Background: the index knuckle of a robot hand is driven by a small gearmotor. The motor's pinion and the knuckle's wheel lie at different heights above a deck, and this gear links them.

- Pinion: module 0.5, 17 teeth, from 0.4 to 3.9 mm above the deck, 10.5 mm from this gear's axis.
- Wheel: module 0.5, 36 teeth, from 5.7 to 9.2 mm, 15.25 mm from the axis. The two meshes are 148° apart.
- Axle: a fixed stud of 4.97 mm diameter, with a head 9.3 mm above the deck.
- Close by: the holder of the pinion's outer bearing, 3.55 mm in radius round the pinion's axis, from 4.2 to 7.2 mm above the deck; and the middle finger's disc, 8 mm in radius round the wheel's axis, from 0.7 to 4.7 mm.
- The knuckle's rated torque is 0.3 N m, at slow speed and in both directions. Backlash should be 0.04 mm at the pinion and 0.06 mm at the wheel, whose teeth are thinned by 0.04 mm.
- Indoor use, with grease.
- Quantity: three a year.

Both centre distances lead to the same gear: 2 × 10.5 / 0.5 - 17 = 25 teeth, and 2 × 15.25 / 0.5 - 36 = 25. So the two levels need no stepped pair. One gear with 8.8 mm of face spans them, and is hobbed in a single pass on its own bore. Its tips reach 6.75 mm from its axis, and clear the bearing holder by 0.2 mm and the disc by 0.5 mm.

The wheel's torque puts 0.3 N m / 9 mm = 33 N on a tooth. Over 3.5 mm of mesh that is about 56 MPa at the root, which brass C360 bears. The stud sees about 70 N from both meshes. On a 5 mm bore 9.1 mm long this is 1.5 MPa, so the brass runs straight on the stud, greased, without a bearing.

A hub of 7.5 mm stands 0.3 mm below the teeth and keeps them off the deck. With 0.1 mm free at each end, the gear turns easily under the stud's head. The teeth are thinned by 0.02 mm, this gear's share of the backlash.

CAD program (CadQuery, mm):

```python
"""Index idler. So tall that the pinion can sit close to its motor, and the wheel above the middle finger's disc.
z = 0 is the lower end of the teeth, 0.4 mm above the deck."""

import math
import cadquery as cq


def polar(radius, angle, centre=(0, 0)):
    return (centre[0] + radius * math.cos(math.radians(angle)), centre[1] + radius * math.sin(math.radians(angle)))


PLAY = 0.1  # between faces that run on each other
LEAD = 0.3  # lead-in chamfer
MODULE, BACKLASH, ROOT_FILLET = 0.5, 0.02, 0.06  # this gear's teeth are thinned by BACKLASH
LARGE = 25
PALM_FACE = 3.5
DECK_T = 3
UPPER_DECK_Z = 63.5
DECK_TOP = UPPER_DECK_Z + DECK_T
SLEEVE_Z = 66.9
INDEX_GEAR_Z = 72.2
STUD_D = 5
STUD_HUB = 7.5


def half_tooth(teeth, radius, backlash, module=MODULE):
    """Half the angle of a 20 degree involute tooth at that radius."""
    pitch = module * teeth / 2
    involute = lambda r: math.tan(a := math.acos(min(1, pitch * math.cos(math.radians(20)) / r))) - a
    return math.degrees((math.pi * module / 2 - backlash) / (2 * pitch) + involute(pitch) - involute(radius))


def gear(teeth, backlash=BACKLASH):
    pitch = MODULE * teeth / 2
    root, tip = pitch - 1.25 * MODULE, pitch + MODULE
    flank = lambda side, middle: [polar(r, middle + side * (half_tooth(teeth, r, backlash) + math.degrees(ROOT_FILLET / r) * (r == root))) for r in (root, pitch, tip)]
    outline = cq.Workplane("XY").moveTo(*flank(-1, 0)[0])
    for k in range(teeth):
        rising, falling = flank(-1, 360 * k / teeth), flank(1, 360 * k / teeth)
        if k > 0:
            outline = outline.lineTo(*rising[0])
        outline = (
            outline.threePointArc(rising[1], rising[2])
            .lineTo(*falling[2])
            .threePointArc(falling[1], falling[0])
        )
    return outline.close()


def bore(d, low, top, lead=LEAD):
    """The bore of a turned piece, with a lead-in at both ends."""
    r = d / 2
    return (
        cq.Workplane("XZ")
        .polyline([(0, low), (r + lead, low), (r, low + lead), (r, top - lead), (r + lead, top), (0, top)])
        .close()
        .revolve(360, (0, 0, 0), (0, 1, 0))
    )


face = INDEX_GEAR_Z + PALM_FACE - SLEEVE_Z
hub_low = round(DECK_TOP + PLAY - SLEEVE_Z, 3)

hub = cq.Workplane("XY").circle(STUD_HUB / 2).extrude(hub_low)

result = gear(LARGE).extrude(face).union(hub).cut(bore(STUD_D, hub_low, round(face, 3)))
```
